A sheet-steel cover sits over a robot's arm, and its sides have to stand off from the arm.

- The inner face of each cover side is 10 mm from the arm's flat side.
- M5 screws go through the 1.5 mm sheet into the arm, three on each side. At each screw, something must hold the gap while the screw is fully tightened, at about 3 kN.
- The arm starts and stops at 10 m/s² all day, so the joint must not settle or rattle.
- The cover is taken off for service, and the parts get handled. 720 are needed a year.

The screw needs a hard path from sheet to arm, or tightening it would pull the cover's side inward. A plain sleeve, 10 mm long with a 5.5 mm bore, gives that.

I make it 12 mm across. That is wider than the 8.5 mm screw head, so the sheet is backed all round it, and it leaves a ring of 89 mm². At 3 kN the sleeve sees 34 MPa, far below what 6061-T6 bears, so it does not settle. A rubber or plastic spacer would creep under the same screw.

It is turned from bar in one go: face, drill, part off. Tumbling takes off the burrs that would scratch paint and fingers, and the aluminium stays bare. It has no right or wrong way round.

The model, in build123d:

```python
"""Cover spacer."""

from build123d import *

Z = Vector(0, 0, 1)
CLEAR = {3: 3.4, 4: 4.5, 5: 5.5, 6: 6.6, 8: 9, 10: 11, 12: 13.5, 16: 17.5}
LEAD_IN = 0.5
THIN = 1.5
PROFILE_W = 120
COVER_W = 143
COVER_SPACER_D = 12


def spots(points, out):
    """A place on each point, with its z along out."""
    return [Plane(p, z_dir=out).location for p in points]


def boss(points, out, d, length, mode=Mode.ADD):
    with Locations(*spots(points, out)):
        Cylinder(d / 2, length, align=(Align.CENTER, Align.CENTER, Align.MIN), mode=mode)


def holes(points, out, d, depth, lead_in=False):
    """Holes into the face that looks along out."""
    boss(points, -out, d, depth, Mode.SUBTRACT)
    if lead_in:
        with Locations(*spots(points, -out)):
            Cone(d / 2 + LEAD_IN, d / 2, LEAD_IN, align=(Align.CENTER, Align.CENTER, Align.MIN), mode=Mode.SUBTRACT)


COVER_GAP = (COVER_W - PROFILE_W) / 2 - THIN
d = COVER_SPACER_D
bore = CLEAR[5]
length = COVER_GAP

with BuildPart() as part:
    boss([(0, 0, 0)], Z, d, length)
    holes([(0, 0, length)], Z, bore, length)

result = part.part
```
